Behind the sloping nose of a shuttle's lifting beam sits an optical sensor. The nose has a large S-shaped window, and this part closes it from behind except for the sensor's view.

Measure from the middle of the slope's lower edge, with y up the slope.

- Window: 66 wide and 61 high, centred at y = 53, in 4 mm sheet.
- The nose has four 4.1 mm holes at x = ±39.5, y = 17 and 89, countersunk outside.
- Flat room behind the sheet: x = ±60, y = 6 to 100.
- The lens lies 1.5 mm deep in the 6 mm opening of a 10 mm bezel, at y = 62, 17 mm behind the outer face. It looks out and down the slope, in a fan from 27.5 to 72.5 degrees to the surface.
- No load but knocks and dust. Quantity: 600 a year.

A flat plate does this job, so it is laser-cut from 3 mm 5052 aluminium and powder-coated before it is fitted. At 96 x 90 mm it overlaps the window by about 15 mm all round, which leaves room for the four holes outside the opening.

The view sets the slot. Between the plate's two faces the fan from the lens's centre covers about y = 37 to y = 59. Over the full width of the bezel's opening it covers about y = 32.5 to y = 61.5. The slot, 35 long and centred at y = 47, runs from 29.5 to 64.5, with about 3 mm to spare at each end. Centred at y = 50 it would start at 32.5 and leave nothing for tolerance at its lower end. It is 13 wide, a little more than the 10 mm bezel. The rest of the window stays closed to splinters. The corners have a 4 mm radius.

The part in FreeCAD (millimetres):

```python
"""Sensor inset."""

import FreeCAD as App
import Part
from FreeCAD import Vector

RIVET_HOLE = 4.1
WINDOW_Y = 53
INSET_W, INSET_L, INSET_T, INSET_SLOT = 96, 90, 3, (13, 35, 47)  # slot: width, length, place up the slope
INSET_RIVETS = [(x, WINDOW_Y + y) for x in (-39.5, 39.5) for y in (-36, 36)]


def drill(part, points, d):
    """Holes along z through the part."""
    return part.cut([Part.makeCylinder(d / 2, INSET_T + 2, Vector(x, y, -1)) for x, y in points])


inset = Part.makeBox(INSET_W, INSET_L, INSET_T, Vector(-INSET_W / 2, WINDOW_Y - INSET_L / 2, 0))
corners = [e for e in inset.Edges if abs(e.CenterOfMass.z - INSET_T / 2) < 1e-6]
inset = inset.makeFillet(4, corners)

r = INSET_SLOT[0] / 2
y0 = INSET_SLOT[2] - INSET_SLOT[1] / 2 + r
y1 = INSET_SLOT[2] + INSET_SLOT[1] / 2 - r
slot = Part.Wire([
    Part.LineSegment(Vector(r, y0, -1), Vector(r, y1, -1)).toShape(),
    Part.Arc(Vector(r, y1, -1), Vector(0, y1 + r, -1), Vector(-r, y1, -1)).toShape(),
    Part.LineSegment(Vector(-r, y1, -1), Vector(-r, y0, -1)).toShape(),
    Part.Arc(Vector(-r, y0, -1), Vector(0, y0 - r, -1), Vector(r, y0, -1)).toShape(),
])
inset = inset.cut(Part.Face(slot).extrude(Vector(0, 0, INSET_T + 2)))
inset = drill(inset, INSET_RIVETS, RIVET_HOLE)

result = inset
Part.show(result)
```
